Thin steel tubes dip into a cell culture, some holding a temperature sensor and one blowing gas from side holes, and their lower ends must be closed for good. The tube is 316L stainless steel, 6.35 mm outside with a 0.9 mm wall, so its bore is 4.55 mm. The sensor should sit within 4 mm of the outer tip. Pressure of 0.7 bar pushes on the end with about 2 N, the culture must find no crevice on the outside, and steam at 121 °C follows each run. The yearly need is 900.

A welded plug closes the tube without a seal and without a crevice on the outside, and it has to be the tube's own metal: 316L, turned from bar and electropolished.

A spigot of 4.4 mm drops into the 4.55 mm bore and centres the plug with 0.15 mm of play, so the welder needs no fixture. It is only 1 mm long. With the 2 mm head, the sensor stops 3 mm from the tip. Inside the tube, a gap of about 0.075 mm can stay round the spigot where the weld does not reach. That is harmless in the dry sensor tubes, but culture can seep into the gas tube through its holes when the gas stops, so that tube must be soaked and flushed before it is steamed.

The head has the tube's own 6.35 mm diameter, so the weld runs round a flush joint. Its 2 mm thickness is set by the weld and not by the 2 N load: it gives the torch more metal than the 0.9 mm tube wall. A 0.8 mm chamfer takes the sharp edge off the tip.

CAD program (build123d, mm):

```python
"""Tube end, drawn with its tip up; in use the tip points down on a sensor tube and sideways on the gas tube, which ends in a level ring. z = 0 is the shoulder that meets the tube."""

from build123d import *

TUBE = 6.35


def outline(*points, blend=fillet):
    """A face from corners (u, v) or (u, v, radius)."""
    with BuildSketch() as shape:
        Polygon(*[p[:2] for p in points], align=None)
        for u, v, size in (p for p in points if len(p) == 3 and p[2]):
            blend(shape.vertices().sort_by_distance((u, v, 0))[0], size)
    return shape.sketch


def turned(*points):
    """Revolves corners (diameter, z) or (diameter, z, chamfer) about z."""
    revolve(Plane.XZ * outline(*[(p[0] / 2, *p[1:]) for p in points], blend=chamfer), Axis.Z)


with BuildPart() as end:  # closes thermowell and sparger
    turned((0, -1), (4.4, -1), (4.4, 0), (TUBE, 0), (TUBE, 2, 0.8), (0, 2))

result = end.part
```
